We need the sheet for the wound core of an outer-rotor motor. The stack is 7 mm high, and we'll use 105,000 sheets a year.

All sizes are from the motor's axis. The stack is bonded on a 12 mm h7 tube with a flat at 5.7 mm, which must set its angle. Twelve magnets turn round it on an inside diameter of 27.76 mm; keep at least 0.25 mm away from them. There are nine coils, each of 30 turns of 0.44 mm wire, laid by a flyer through the slot openings. The longest layer is 4.49 mm along the tooth, and insulation takes 0.27 mm off every slot face. Each tooth carries about 30 microweber, alternating at up to 990 Hz.

At 990 Hz eddy loss rules, so the sheet is 0.2 mm NO20, 35 to a stack, stamped from strip that comes with its bonding varnish. At this quantity a die is the obvious choice.

Nine teeth are 2.7 mm wide: 30 microweber over 2.7 x 7 mm is 1.6 T, about as far as I want to go. The ring behind them is at least 1.6 mm wide. Neighbouring teeth alternate 120 degrees apart, so it carries at most 1/√3 of a tooth's flux: 17.3 microweber over 1.6 x 7 mm is 1.55 T, just under the teeth. The slots run 5.1 mm along the tooth, which leaves 4.56 mm after insulation for the 4.49 mm layer.

The outside is 27.2 mm, for a 0.28 mm gap. Shoes spread each tooth's face towards the magnets, leaving 2.2 mm openings for the flyer's wire. The bore is 12.04 mm with a flat at 5.74 mm, so each has 0.02 to 0.04 mm for glue. The flat sets the stack's angle, but it can't line up the sheets with each other: even when centred, a sheet can turn 1.3 degrees either way on it, which is 0.3 mm at the rim and would take up the insulation's 0.27 mm there. So the stack is bonded on a jig with close-fitting pins in the slots, and only then goes on the tube. Slot corners have a 0.15 mm radius.

The model, in CadQuery:

```python
"""Stator lamination."""

import math
import cadquery as cq

TUBE_D = 12
TUBE_FLAT = 5.7  # from the axis to the flat that keys the core
TEETH = 9
CORE_D = 27.2
SHEET_T = 0.2
TOOTH_W = 2.7
YOKE_R, SHOE_R = 7.5, 12.6  # the slots lie between these
SLOT_OPENING = 2.2
SLOT_R = 0.15
GLUE_PLAY = 0.04


def slot_side():
    """One side of the winding slot about +x, from its bottom along the tooth to the shoe's tip."""
    angle = math.pi / TEETH
    across_tip = (SHOE_R * math.sin(angle) - SLOT_OPENING / 2) / math.cos(angle)
    tooth = TOOTH_W / 2
    corners = [(YOKE_R, YOKE_R * math.tan(angle)), (YOKE_R, tooth), (SHOE_R, tooth), (SHOE_R, across_tip)]
    return [
        (
            along * math.cos(angle) + across * math.sin(angle),
            along * math.sin(angle) - across * math.cos(angle),
        )
        for along, across in corners
    ]


def slot_outline():
    """One winding slot, open past the core's rim."""
    side = [*slot_side(), (CORE_D / 2 + 0.5, SLOT_OPENING / 2)]
    return [*side, *[(x, -y) for x, y in reversed(side[1:])]]


def make_lamination():
    slot = cq.Workplane("XY").polyline(slot_outline()).close().extrude(SHEET_T).edges("|Z").fillet(SLOT_R)
    keyed_bore = (
        cq.Workplane("XY")
        .circle((TUBE_D + GLUE_PLAY) / 2)
        .extrude(SHEET_T)
        .cut(
            cq.Workplane("XY")
            .box(TUBE_D, TUBE_D, SHEET_T, centered=(False, True, False))
            .translate((TUBE_FLAT + GLUE_PLAY, 0, 0))
        )
    )
    sheet = cq.Workplane("XY").circle(CORE_D / 2).extrude(SHEET_T).cut(keyed_bore)
    for i in range(TEETH):
        sheet = sheet.cut(slot.rotate((0, 0, 0), (0, 0, 1), (i + 0.5) * 360 / TEETH))
    return sheet


result = make_lamination()
```
